After a sewer robot has milled round a piece of liner, a suction cup takes hold of it and pulls with up to 140 N; the liner lies on the inside of a pipe of 250 mm radius, and is wet, rough and often greasy. The cup is held between a flange of 50 mm and a nut of 34 mm on a 22 mm threaded boss, and swivels 12° on a ball. From the ball's centre toward the wall, the flange's face is at -1.5, the nut's at +3, and the nut stands up to +12.5. The ball can come to 12 mm from the wall at the farthest place, and must clear a wall 47 mm away when drawn in. Twelve a year, plus spares.

Suction on a rough wall always leaks, so area counts more than deep vacuum. A lip 96 mm across inside covers 7,240 mm², and 140 N then needs only 0.19 bar.

Across 102 mm the pipe's wall curves by 5.3 mm, and the lip has to follow it. The skirt therefore thins from the hub to 3 mm at the rim and flares outward, so that it bends before it buckles. The rim stands 23.5 mm ahead of the ball: at the farthest wall that leaves 11 mm of squeeze, and the nut stays 11 mm behind the rim.

The hub is 5.3 mm thick in a gap of 4.5 mm. This 15% squeeze seals and holds it without glue, so a worn cup is changed with a spanner.

NBR stands grease and sewage. The cup is pressed in a plain two-part mould that parts at the lip, with a core for the hollow and the hole. It has no undercut, which keeps the mould cheap for so few pieces.

The part in CadQuery (millimetres):

```python
"""Cup."""

import cadquery as cq

CUP_OUTSIDE = ((25, -1.5), (37, 3), (45.5, 12), (51, 23.5))
CUP_INSIDE = ((24, 3.8), (34, 7), (42, 14.5), (48, 23.5))
CAP_THREAD = 22

outside, inside = CUP_OUTSIDE, CUP_INSIDE
cup = (
    cq.Workplane("XZ")
    .moveTo(CAP_THREAD / 2, outside[0][1])
    .lineTo(*outside[0])
    .lineTo(*outside[1])
    .threePointArc(outside[2], outside[3])
    .lineTo(*inside[3])
    .threePointArc(inside[2], inside[1])
    .lineTo(*inside[0])
    .lineTo(CAP_THREAD / 2, inside[0][1])
    .close()
    .revolve(360, (0, 0, 0), (0, 1, 0))
)

result = cup
```
